A camera drone's stabilised mount uses the same flat 60 mm motor for pan and for roll. This plate carries the motor's fixed side in both places. The datum is the motor's axis.

- Motor: four M3 screws on a 25 mm circle, at 45° to the plate's axes. Its 10 mm bore must stay open for cables, and its leads leave 19 mm from the axis, on either side.
- Four M3 posts stand at ±29, ±29 mm and carry the output bearings.
- In the roll position the plate is also bolted to two clamps on a 25 mm tube. Their M3 bolts are at ±15.5 mm across the tube and ±30 mm along it.
- Worst load, in roll: 66 N (a hung weight of 22 N in a 3 g landing) acting 170 mm out from the plate, through the posts.
- In pan it must fit inside a 110 mm circle.
- One hundred a year, outdoors in dry weather.

Both positions can share one plate if it has both sets of holes, so I drill the clamp holes in every one; the pan plate simply leaves them empty. That makes a single flat part, routed from phenolic laminate sheet without tooling.

The load is 66 × 0.17 = 11.2 N·m. Over posts 58 mm apart that is about 193 N a pair, or 97 N a post. Each post is 13.5 mm to the side of a clamp bolt, so the plate bends with about 1300 N·mm. A 15 mm wide strip of 3 mm sheet, less the 3.4 mm bolt hole, then sees 75 MPa. Phenolic laminate breaks in bending at about 100 MPa, so it holds, but with only a third to spare.

The outline is a 70 mm square with 6 mm corners. It leaves 6 mm from post centre to edge and measures 94 mm over the corners, inside the circle. A 10 mm hole continues the motor's bore. Two slots of 14 × 8 mm let the leads out on whichever side they fall. All screw holes are 3.4 mm.

CAD program (CadQuery, mm):

```python
"""Motor plate."""

import math
import cadquery as cq

GIMBAL_T = 3
M3_CLEAR = 3.4
CLAMP_PITCH = 31
CLAMP_BOLTS = [(0, -CLAMP_PITCH / 2), (0, CLAMP_PITCH / 2)]
MOTOR_PCD = 25  # the motor's four M3 screws
MOTOR_HOLES = [(MOTOR_PCD / 2 * math.cos(a), MOTOR_PCD / 2 * math.sin(a)) for a in map(math.radians, (45, 135, 225, 315))]
CAGE_W = 70
CAGE_CLAMP = 30
CAGE_POSTS = [(x, y) for x in (-29, 29) for y in (-29, 29)]
GIMBAL_MOTOR_BORE = 10
GIMBAL_LEAD_R = 19


def make_motor_plate():
    return (
        cq.Workplane("XY")
        .box(CAGE_W, CAGE_W, GIMBAL_T, centered=(True, True, False))
        .edges("|Z")
        .fillet(6)
        .faces(">Z")
        .workplane(origin=(0, 0, 0))
        .hole(GIMBAL_MOTOR_BORE)
        .pushPoints([(0, -GIMBAL_LEAD_R), (0, GIMBAL_LEAD_R)])
        .slot2D(14, 8)  # for the motor's leads
        .cutThruAll()
        .pushPoints(CAGE_POSTS + MOTOR_HOLES + [(x, y) for _, x in CLAMP_BOLTS for y in (-CAGE_CLAMP, CAGE_CLAMP)])
        .hole(M3_CLEAR)
    )


result = make_motor_plate()
```
